- Covers the opening through which one person reaches two brake levers inside a robot's hull, by hand and without tools.
- Datum: middle of the opening, x forward, y left. The opening is 76 mm in x and 180 mm in y.
- The sill around it has two closed M6 threads at x −16, y ±118, and ends at x −71.
- Foam on the sill, 3 mm thick, is squeezed to 2 mm; 10 mm washers at the threads limit it.
- Next to it lies a deck that begins at x 62, its top 6 mm above the sill. The hull sides are 304 mm apart.
- It also carries a 16 mm panel socket for a service lead, with a nut 19 mm across flats below.
- Rain and mud; no load but a hand. 24 a year.

Opening without tools means hand knobs, and the sill offers two threads. So the hatch is a flat plate held by two star knobs with M6 studs, through 6.6 mm holes.

The plate is 5052-H32, laser cut, and the hatch is powder coated after welding. With the foam at 2 mm, a 4 mm plate ends flush with the deck. Alone, it is not stiff enough to press the foam evenly between knobs that stand 236 mm apart. At about 0.04 MPa, the two 22 mm strips of foam along the opening push with 1.76 N/mm, which would bow the plate by 5 × 1.76 × 236⁴ / (384 × 70,000 × 672) = 1.5 mm. The foam eases as the plate rises, so the bow would settle at a little over half of the 1 mm squeeze. So a 6061-T6 bar 20 mm wide, 10 mm deep and 160 mm long is stitch-welded below it along y at x 10, inside the opening and clear of the socket's nut. This makes the plate there about 14 times as stiff. Of the 1.5 mm, 0.07 mm comes from the 38 mm of bare plate at each end, so the bow falls to 0.07 + 1.44 / 14 = 0.17 mm, about a sixth of the squeeze. The seal should still be checked with a hose, most of all along the front, where the foam lies farthest from the knobs.

The plate measures 126 × 302 mm. This leaves 2 mm to the deck and 1 mm to each hull side, and covers the opening by at least 22 mm all round. Corners have a 5 mm radius.

The socket's hole is 16.2 mm, at x −21, y 68. There its nut hangs inside the opening, 17 mm from the nearest edge to the socket's middle, and so clears the sill.

The model, in build123d:

```python
"""Hatch. x is the robot's: the middle of the opening lies at x -334, y 0. z runs up from the plate's underside."""

from build123d import *

CLEAR = {3: 3.4, 4: 4.5, 5: 5.5, 6: 6.6, 8: 9}
DECK_T = 4
DECK_Y = 151
HATCH_X = (-400, -274)
KNOBS = [(-350, -118), (-350, 118)]
HATCH_SOCKET = (-355, 68)
SOCKET_D = 16
STIFFENER_X, STIFFENER = -324, (20, 160, 10)  # a bar welded below the plate, inside the opening


def drilled(d, spots, plane=Plane.XY):
    """Through holes square to a plane."""
    with Locations(*[plane.location * Pos(*spot) for spot in spots]):
        Cylinder(d / 2, 4000, mode=Mode.SUBTRACT)


def panel(x0, x1, half, t):
    with BuildSketch() as outline:
        with Locations(((x0 + x1) / 2, 0)):
            RectangleRounded(x1 - x0, 2 * half, 5)
    extrude(outline.sketch, t)


with BuildPart() as hatch:
    panel(*HATCH_X, DECK_Y, DECK_T)
    with Locations((STIFFENER_X, 0, 0)):
        Box(*STIFFENER, align=(Align.CENTER, Align.CENTER, Align.MAX))
    drilled(CLEAR[6], KNOBS)
    drilled(SOCKET_D + 0.2, [HATCH_SOCKET])

result = hatch.part
```
